Design the holder for a brittle boron carbide blast insert, 11.9 mm outside, 60 long, with an 8 mm bore. It screws into a port in a turning head: from the port's face, an M18 × 1.5 thread 11.7 mm deep, then 16.5 mm bore down to a flat seat at 14 mm, where a rubber washer 2 mm thick and 15.5 across lies round a 12.5 mm throat. The insert's inlet must stand 23.4 mm inside the face. Air and grit pass at 7 bar, and grit rebounds from a pipe wall that can be as near as 82 mm from the face along the axis. Worn inserts are exchanged on site, holder and all. Each tool has two, so 240 a year.

Pressure tries to shoot the insert out, so the holder encloses it and stops it with a lip at the mouth. Over the insert's 12 mm end that push is 0.7 × 113 = 79 N, little for a lip 1.4 mm thick. Its 9.5 mm opening covers the carbide's rim and stays clear of the 8 mm jet.

The insert reaches 36.6 mm beyond the face, so the outer part is 38 long. At 20 mm across it has a 4 mm wall against rebounding grit, and its shoulder stops on the port's face. The shank ends 12.4 mm in, which squeezes the washer from 2 to 1.6 mm. Its thread stops at 9.3, short of the port's last turns, with a relief under the shoulder.

The 12 mm bore leaves 0.05 all round for bonding the insert. I turn it from 303 stainless, which cuts freely and needs no coating for the grit to strip.

Were the holder smooth and round all over, no spanner could tighten it, or free it on site once grit has jammed the thread. So it has two milled flats 17 mm across and 10 long, starting 4 mm out from the shoulder; they leave 2.5 mm of the 4 mm wall there.

The part in CadQuery (millimetres):

```python
"""Nozzle jacket."""

import cadquery as cq

LEAD = 1  # chamfer round the mouth's outer edge
PORT_D = 18
NOZZLE_D = 20
NOZZLE_LENGTH = 38
NOZZLE_SHANK, NOZZLE_RELIEF, NOZZLE_THREAD, NOZZLE_ROOT = 12.4, 2.3, 9.3, 15.8  # the thread ends short of the port tap's lead
NOZZLE_LIP = 1.4
NOZZLE_MOUTH = 9.5
INSERT_SEAT = 12
NOZZLE_FLATS, NOZZLE_FLATS_FROM, NOZZLE_FLATS_LENGTH = 17, 4, 10  # for a 17 mm spanner, clear of the shoulder

# (diameter, z)
JACKET = [
    (NOZZLE_MOUTH, NOZZLE_LENGTH), (NOZZLE_D - 2 * LEAD, NOZZLE_LENGTH), (NOZZLE_D, NOZZLE_LENGTH - LEAD),
    (NOZZLE_D, 0), (NOZZLE_ROOT, 0), (NOZZLE_ROOT, -NOZZLE_RELIEF),
    (PORT_D, -NOZZLE_RELIEF), (PORT_D, 1.1 - NOZZLE_THREAD), (NOZZLE_ROOT, -NOZZLE_THREAD), (NOZZLE_ROOT, -NOZZLE_SHANK),
    (INSERT_SEAT, -NOZZLE_SHANK), (INSERT_SEAT, NOZZLE_LENGTH - NOZZLE_LIP), (NOZZLE_MOUTH, NOZZLE_LENGTH - NOZZLE_LIP)]

flats = (
    cq.Workplane("XY", origin=(0, 0, NOZZLE_FLATS_FROM))
    .pushPoints([(side * (NOZZLE_FLATS + NOZZLE_D) / 2, 0) for side in (1, -1)])
    .rect(NOZZLE_D, NOZZLE_D)
    .extrude(NOZZLE_FLATS_LENGTH)
)

result = (
    cq.Workplane("XZ")
    .polyline([(d / 2, z) for d, z in JACKET])
    .close()
    .revolve(360, (0, 0, 0), (0, 1, 0))
    .cut(flats)
)
```
